Upper half of a force sensor that rides on a press rod; datum is its top face. The rod ends in an M16 x 1.5 stud, 16 mm long, under a 34.6 mm collar that bears on this face with 14 kN at peak.

From below comes the measuring plate, alloy steel, 100 mm across, with a 69.95 mm pilot 4 mm high and eight M5 x 16 screws on an 82 mm circle, reaching 9.5 mm in. A 1.5 mm O-ring of 70 mm bore seals round the pilot. The plate must seat flat and stay unstrained as temperature changes.

Between the halves hangs a 56 mm amplifier board on three M3 screws, 23.5 mm from the axis at 50, 135 and 290 degrees. An M8 x 0.5 cable socket enters from the rim at 0 degrees, 8 mm deep, with leads behind it. A hook spanner tightens the sensor. 400 a year.

A base that grew with heat differently from the measuring plate would strain it and shift the reading, so it is alloy steel too. It is turned from 42CrMo4 bar; holes and lead well are milled.

The body is 100 mm across, like the plate, and 21 mm high. Its floor is 16 mm thick, the full length of the M16 stud, and stiff between the collar and the outer ring where the plate seats. A 70 mm pocket, 5 mm deep, takes the 4 mm pilot without bottoming. A step 74.2 mm wide and 1.15 mm deep at its mouth squeezes the 1.5 mm O-ring inside the screw circle.

The socket sits 7 mm down on a small spot face. Its hole opens into a well, 15 x 11 mm, sunk 13 mm into the floor, which gives the leads room to turn down. The M5 holes start at 22.5 degrees, so two of them straddle the socket. A blind 8 mm hole at the back takes the spanner.

The part in build123d (millimetres):

```python
"""Sensor base."""

import math
from build123d import *

EDGE = 0.5  # lead-in on turned corners
TAP_DRILL = {2.5: 2.05, 3: 2.5, 4: 3.3, 5: 4.2, 6: 5, 8: 6.8}
PITCH = {2.5: 0.45, 3: 0.5, 4: 0.7, 5: 0.8, 6: 1, 8: 1.25}
TOOL_D = 16  # M16 x 1.5, the rod thread of ISO 15552 size 63
SENSOR_D = 100
BASE_L = 21
BASE_FLOOR = 16
BASE_POCKET_D = 70
PILOT_SEAT_D = 74.2
PILOT_SEAT = 1.15
SPANNER_HOLE_D, SPANNER_HOLE_L = 8, 5  # for a hook spanner, at the back
SENSOR_CIRCLE = 82
SENSOR_SCREWS = 8
SENSOR_THREAD = 11.5
SOCKET_D = 8
SOCKET_DOWN = 7
SOCKET_SPOT_D = 11
SOCKET_SPOT = 0.6
WELL_X, WELL_L, WELL_W, WELL_DEEP = 27, 15, 11, 13  # room for the socket's leads
AMPLIFIER_HOLE_R = 23.5
AMPLIFIER_ANGLES = (50, 135, 290)
BOARD_THREAD = 7.5
BASE_OUTSIDE = [0, (SENSOR_D, -BASE_L)]
BASE_BORE = [0, (TOOL_D, -BASE_FLOOR, 0.3), (BASE_POCKET_D, PILOT_SEAT - BASE_L, 0.3), (PILOT_SEAT_D, -BASE_L, 0.2)]


def polar(radius, angle):
    return radius * math.cos(math.radians(angle)), radius * math.sin(math.radians(angle))


def outline(corners, plane=Plane.XY):
    """The face within corners (x, y, radius)."""
    with BuildSketch(mode=Mode.PRIVATE) as sketch:
        with BuildLine():
            Polyline([c[:2] for c in corners], close=True)
        make_face()
        for x, y, radius in corners:
            if radius:
                fillet(sketch.vertices().sort_by_distance((x, y, 0))[0], radius)
    face = sketch.face()
    return plane * (face if face.normal_at().Z > 0 else -face)


def contour(steps, inside=False):
    """The corners (radius, z, rounding) of a turned shape from the top down, with a lead-in on each corner that stands out."""
    out = -1 if inside else 1
    corners, top = [], steps[0]
    rows = [(*step, *(EDGE, 0)[len(step) - 2:]) for step in steps[1:]]
    for k, (d, bottom, edge, root) in enumerate(rows):
        for z, way, other in ((top, -1, k - 1), (bottom, 1, k + 1)):
            if 0 <= other < len(rows) and out * (rows[other][0] - d) > 0:
                corners.append((d / 2, z, root))
            else:
                corners += [(d / 2 - out * edge, z, 0), (d / 2, z + way * edge, 0)][::-way]
        top = bottom
    return corners


def turned(steps, inside=False):
    """Half section of a turned outside, or of the room in a bore."""
    return outline([(0, steps[0], 0), *contour(steps, inside), (0, steps[-1][1], 0)], Plane.XZ)


def drill_depth(d, thread):
    return thread + 3 * PITCH[d]


def drilled(d, depth, thread_d=0, thread=0):
    """Half section of a blind hole below z = 0 with the drill's point, tapped to the depth thread."""
    mouth = [(thread_d / 2, 0, 0), (thread_d / 2, -thread, 0), (d / 2, -thread, 0)] if thread else [(d / 2, 0, 0)]
    return outline([(0, 0, 0), *mouth, (d / 2, -depth, 0), (0, -depth - 0.18 * d, 0)], Plane.XZ)


def blind_hole(d, depth, thread_d=0, thread=0):
    with BuildPart(mode=Mode.PRIVATE) as hole:
        revolve(drilled(d, depth, thread_d, thread), Axis.Z)
    return hole.part


def tapped_hole(d, thread):
    return blind_hole(TAP_DRILL[d], drill_depth(d, thread), d, thread)


def from_below(points, z):
    return [Location((x, y, z), (180, 0, 0)) for x, y in points]


def radial(angle, radius, z):
    """A place whose z axis points outward."""
    return Rot(0, 0, angle) * Pos(radius, 0, z) * Rot(0, 90, 0)


RIM_SCREWS = [polar(SENSOR_CIRCLE / 2, (k + 0.5) * 360 / SENSOR_SCREWS) for k in range(SENSOR_SCREWS)]
AMPLIFIER_SCREWS = [polar(AMPLIFIER_HOLE_R, a) for a in AMPLIFIER_ANGLES]

with BuildPart() as base:
    revolve(turned(BASE_OUTSIDE), Axis.Z)
    revolve(turned(BASE_BORE, inside=True), Axis.Z, mode=Mode.SUBTRACT)
    with Locations(*from_below(RIM_SCREWS, -BASE_L)):
        add(tapped_hole(5, SENSOR_THREAD), mode=Mode.SUBTRACT)
    with Locations(*from_below(AMPLIFIER_SCREWS, -BASE_FLOOR)):
        add(tapped_hole(3, BOARD_THREAD), mode=Mode.SUBTRACT)
    with BuildSketch(Plane.XY.offset(-BASE_FLOOR)), Locations((WELL_X, 0)):
        SlotOverall(WELL_L, WELL_W)
    extrude(amount=WELL_DEEP, mode=Mode.SUBTRACT)
    with Locations(radial(0, SENSOR_D / 2, -SOCKET_DOWN)):
        CounterBoreHole(SOCKET_D / 2, SOCKET_SPOT_D / 2, SOCKET_SPOT, SENSOR_D / 2 - WELL_X)
    with Locations(radial(90, SENSOR_D / 2, -BASE_L / 2)):
        add(blind_hole(SPANNER_HOLE_D, SPANNER_HOLE_L), mode=Mode.SUBTRACT)

result = base.part
```
